A small stainless gas port is screwed into the aluminium base of a vacuum pump and sealed further in by an O-ring. Hoses get pulled and twisted in use, and the port must not unscrew. This part locks it.

Requirements:
- Port thread: M14 × 1, full for 4.5 mm outside the base.
- Base: a flat spot face, 21 mm across, square to the thread. The lock bears on it, and nothing may overhang it.
- It goes on from the thread's inner end before the port is screwed in, and is tightened with an ordinary open spanner.
- It sees room air only and seals nothing.
- It must come undone after years without seizing on the stainless thread.
- Wanted: 1,000 a year.

A thin hexagon nut jammed against the base takes the play out of the port's thread, and needs no extra feature on either neighbour. It is turned from hexagon bar and threaded.

Stainless on stainless tends to seize, so the nut is aluminium 6061, black anodised. The load is only the jamming force, which this alloy carries.

At 4 mm thick it has four turns of thread and fits the 4.5 mm available. It is 17 mm across flats, a common spanner size, which leaves 1.5 mm of wall over the thread at the flats. The corners span 19.6 mm, inside the 21 mm spot face, so they never ride up on its edge. Both ends have chamfered corners, so either face can go against the base.

CAD program (FreeCAD, mm):

```python
"""Purge nut."""

import math
import FreeCAD as App
import Part
from FreeCAD import Vector

PURGE_NECK = 12  # KF10
PURGE_NUT = (17, 4)  # af, thick
STUB_PITCH = 1


def stub_thread_d(neck):
    return neck + 2 * STUB_PITCH


def hexagon_nut(thread_d, af, thick):
    corner = af / math.sqrt(3)
    points = [Vector(corner * math.cos(math.radians(a)), corner * math.sin(math.radians(a)), 0) for a in range(0, 360, 60)]
    nut = Part.Face(Part.makePolygon(points + points[:1])).extrude(Vector(0, 0, thick))

    # 45 degree cones chamfer the corners by 0.8; their seams lie over the flats
    small = corner - 0.8
    large = small + thick
    for r1, r2 in ((small, large), (large, small)):
        cone = Part.makeCone(r1, r2, thick)
        nut = nut.common(cone.rotated(Vector(0, 0, 0), Vector(0, 0, 1), 30))

    bore = Part.makeCylinder(thread_d / 2, thick + 2, Vector(0, 0, -1))
    return nut.cut(bore).removeSplitter()


result = hexagon_nut(stub_thread_d(PURGE_NECK), *PURGE_NUT)
Part.show(result)
```
